Fork at the end of a robot's forearm; it carries the tilting hand and two motors. Datum: the tilt axis and the mid-plane across it.

- Forearm: 280 mm behind the axis; spigot 100 mm, 4 mm long; eight M6 screws on a 78 mm circle, one 6 mm dowel; leads through a 54 mm bore.
- Hand: 106 mm wide, 56 mm radius. It tilts 130° either way from straight ahead; its nose, 104 mm across, reaches 72 mm from the axis, and the 80 mm tool flange 130 mm.
- One side: reducer flange 70 mm from mid-plane, spigot 86 mm, ten M5 screws on a 96 mm circle.
- Other side: bearing 100 x 10 mm, outer face at 70 mm, held by a plate on four M4 screws.
- Gauge pin to set the tilt angle: 6 mm, through the bearing's cheek into the hand, 66 mm below the axis, with the hand 90° down.
- Motors: 60 mm square, 146 mm long with plugs, one from each side, 145 and 215 mm behind the axis, on plates with M4 screws 28 x 94 mm apart.
- A cover closes each side with five M4 screws.
- Loads: 175 N m about the tilt axis; 450 N m bending at the forearm joint.
- Keep it light; 120 a year.

A hollow fork with a motor room would waste most of a milled block. At 120 a year a pattern pays, so I sand-cast it in A356, heat-treated, and machine three sides.

The sides are 140 mm apart outside, with cheeks 14 mm thick: 10 mm for the bearing and 4 mm for its shoulder. The 112 mm mouth leaves the hand 3 mm each side. Ten M5 threads pass through the other cheek; at 175 N m each screw holds 175 / (10 × 0.048) = 365 N.

Behind the mouth, a window of 138 x 80 mm goes right through. The motors are longer than the housing is wide, so their plugs end under the opposite cover.

The outline tapers 1.5° from the mid-plane, where the mould parts. Where the cheeks meet the wall behind the mouth, a casting can tear at a sharp inner corner, so both corners have an 8 mm radius, like the motor room's; the hand clears it. At the rear joint, 450 N m puts about 4 × 450 / (8 × 0.078) = 2,880 N on the most loaded M6.

The model, in CadQuery:

```python
"""Wrist housing."""

import math
import cadquery as cq

PITCH = {3: 0.5, 4: 0.7, 5: 0.8, 6: 1, 8: 1.25, 10: 1.5, 12: 1.75, 16: 2}
TAP_DRILL = {3: 2.5, 4: 3.3, 5: 4.2, 6: 5, 8: 6.8, 10: 8.5, 12: 10.2, 16: 14}
LEAD_IN, DRAFT = 0.5, 1.5
MILL_BREAK = 0.5
CENTRE = [(0, 0)]


def polar(r, angle, at=(0, 0)):
    return at[0] + r * math.cos(math.radians(angle)), at[1] + r * math.sin(math.radians(angle))


def ring(d, count, start=0):
    return [polar(d / 2, start + 360 * k / count) for k in range(count)]


def grid(w, h, at=(0, 0)):
    return [(at[0] + i * w / 2, at[1] + j * h / 2) for i in (-1, 1) for j in (-1, 1)]


def lean(height, angle=DRAFT):
    return height * math.tan(math.radians(angle))


WAVE_25_FRONT, WAVE_25_CIRCLE, WAVE_25_COUNT, WAVE_25_SCREW = 86, 96, 10, 5
D4 = 775
ZERO_PIN = (0, -66)  # J5 takes a pin at 90 degrees down
FORE_R = (72, 63)
FORE_END = 495
NECK_CIRCLE = 78
NECK_PILOT = 100
NECK_BORE = 54
NECK_DEEP = 4
FORK_R, FORK_TAIL, FORK_TAIL_R, FORK_W, FORK_GAP = 78, -205, 70, 70, 56
FORK_NECK = FORE_END - D4
WRIST_MOTORS = {"J5": -145, "J6": -215}
LID_TAPS = [(68, 0), (-45, 66), (-190, 62), (-190, -62), (-45, -66)]
J5_BEARING = (80, 100, 10)
RETAINER_TAPS = ring(114, 4, 45)

FORK_TOP = cq.Plane((0, 0, FORK_W), (1, 0, 0), (0, 0, 1))
FORK_BOTTOM = cq.Plane((0, 0, -FORK_W), (1, 0, 0), (0, 0, -1))
FORK_REAR = cq.Plane((FORK_NECK, 0, 0), (0, 0, 1), (-1, 0, 0))
NECK_FLOOR = cq.Plane((FORK_NECK + NECK_DEEP, 0, 0), (0, 0, 1), (-1, 0, 0))


def outline(points, z):
    """The wire round an outline (x, y, radius) at a height."""
    bends, edges = [], []
    for before, point, after in zip(points[-1:] + points[:-1], points, points[1:] + points[:1]):
        p, r = cq.Vector(point[0], point[1], z), point[2]
        a = (cq.Vector(before[0], before[1], z) - p).normalized()
        b = (cq.Vector(after[0], after[1], z) - p).normalized()
        half = math.acos(a.dot(b)) / 2
        bends.append((
            p + a * (r / math.tan(half)),
            p + (a + b).normalized() * (r / math.sin(half) - r),
            p + b * (r / math.tan(half)),
        ))
    for (start, middle, end), after in zip(bends, bends[1:] + bends[:1]):
        edges.append(cq.Edge.makeThreePointArc(start, middle, end))
        if (after[0] - end).Length > 1e-6:
            edges.append(cq.Edge.makeLine(end, after[0]))
    return cq.Wire.assembleEdges(edges)


def teardrop(big, small, apart, x=0):
    """The outline round two circles on the x axis."""
    a = math.degrees(math.acos((big - small) / apart))
    b = 180 - a
    return [(*polar(small / math.cos(math.radians(a / 2)), s * a / 2, (x + apart, 0)), small) for s in (-1, 1)] + [
        (*polar(big / math.cos(math.radians(b / 2)), 180 + s * b / 2, (x, 0)), big) for s in (-1, 1)]


def inset(points, by):
    """An anticlockwise outline drawn in by so much."""
    out = []
    for before, point, after in zip(points[-1:] + points[:-1], points, points[1:] + points[:1]):
        p = cq.Vector(point[0], point[1], 0)
        a = (p - cq.Vector(before[0], before[1], 0)).normalized()
        b = (cq.Vector(after[0], after[1], 0) - p).normalized()
        p = p + cq.Vector(-a.y - b.y, a.x + b.x, 0) * (by / (1 + a.dot(b)))
        out.append((p.x, p.y, point[2] - math.copysign(1, a.cross(b).z) * by))
    return out


def drafted(points, height, edge=0):
    """A cast lump: the outline lies on the parting plane and draws in toward each height, where its edge is rounded."""
    wires = [outline(inset(points, lean(abs(z))), z) for z in (-height, 0, height)]
    lump = cq.Workplane(obj=cq.Solid.makeLoft(wires, True))
    return lump.faces("<Z or >Z").edges().fillet(edge) if edge else lump


def drill(plane, points, d, depth):
    return cq.Workplane(plane).pushPoints(points).circle(d / 2).extrude(-depth)


def tap(plane, points, d, depth):
    return drill(plane, points, d, depth).union(drill(plane, points, TAP_DRILL[d], depth + 2 * PITCH[d]))


def seat(plane, d, depth):
    """A bore with a lead-in at its mouth."""
    mouth = cq.Solid.makeCone(d / 2 + LEAD_IN, d / 2, LEAD_IN, plane.origin, plane.zDir * -1)
    return drill(plane, CENTRE, d, depth).union(cq.Workplane(obj=mouth))


FORK = teardrop(FORK_TAIL_R + 2, FORK_R + 2, -FORK_TAIL, FORK_TAIL)
FORK_MOUTH = [(100, -100, 12), (100, 100, 12), (-138, 100, 12), (-86, 0, 60), (-138, -100, 12)]  # the corners of 12 lie outside the casting
FORK_ROOM = [(-256, -42, 14), (-220, -63, 30), (-126, -66, 12), (-104, 0, 40), (-126, 66, 12), (-220, 63, 30), (-256, 42, 14)]

skin = drafted(FORK, FORK_W).union(
    cq.Workplane("YZ", origin=(FORK_NECK, 0, 0)).circle(FORE_R[1]).extrude(FORK_TAIL - FORK_NECK)
)

window = (
    cq.Workplane("XY", origin=(-180, 0, 0))
    .rect(138, 80)
    .extrude(FORK_W + 10, both=True)
    .edges("|Z")
    .fillet(8)
)
room = (
    drafted(FORK_ROOM, FORK_GAP, edge=8)
    .union(window)
    .union(cq.Workplane("YZ", origin=(FORK_NECK - 15, 0, 0)).circle(NECK_BORE / 2).extrude(FORK_TAIL - FORK_NECK + 15))
)
mouth = drafted(FORK_MOUTH, FORK_GAP, edge=8)  # a sharp corner between cheek and wall could tear in the mould

part = skin.cut(room).cut(mouth)
for face in (">Z", "<Z", "<X"):
    part = part.newObject(part.faces(face).val().outerWire().Edges()).chamfer(MILL_BREAK)

cheek = FORK_W - FORK_GAP
part = (
    part
    .cut(seat(FORK_TOP, J5_BEARING[1], J5_BEARING[2]))
    .cut(drill(FORK_TOP, CENTRE, J5_BEARING[1] - 6, cheek))
    .cut(tap(FORK_TOP, LID_TAPS + RETAINER_TAPS + grid(28, 94, (WRIST_MOTORS["J6"], 0)), 4, 9.5))
    .cut(seat(FORK_BOTTOM, WAVE_25_FRONT, cheek))
    .cut(drill(FORK_BOTTOM, ring(WAVE_25_CIRCLE, WAVE_25_COUNT, 180 / WAVE_25_COUNT), WAVE_25_SCREW, cheek))
    .cut(tap(FORK_BOTTOM, LID_TAPS + grid(28, 94, (WRIST_MOTORS["J5"], 0)), 4, 9.5))
    .cut(seat(FORK_REAR, NECK_PILOT, NECK_DEEP))
    .cut(tap(NECK_FLOOR, ring(NECK_CIRCLE, 8, 22.5), 6, 13))
    .cut(drill(NECK_FLOOR, ring(NECK_CIRCLE, 1, 90), 6, 6))
    .cut(drill(FORK_TOP, [ZERO_PIN], 6, cheek + 1))
)

result = part
```
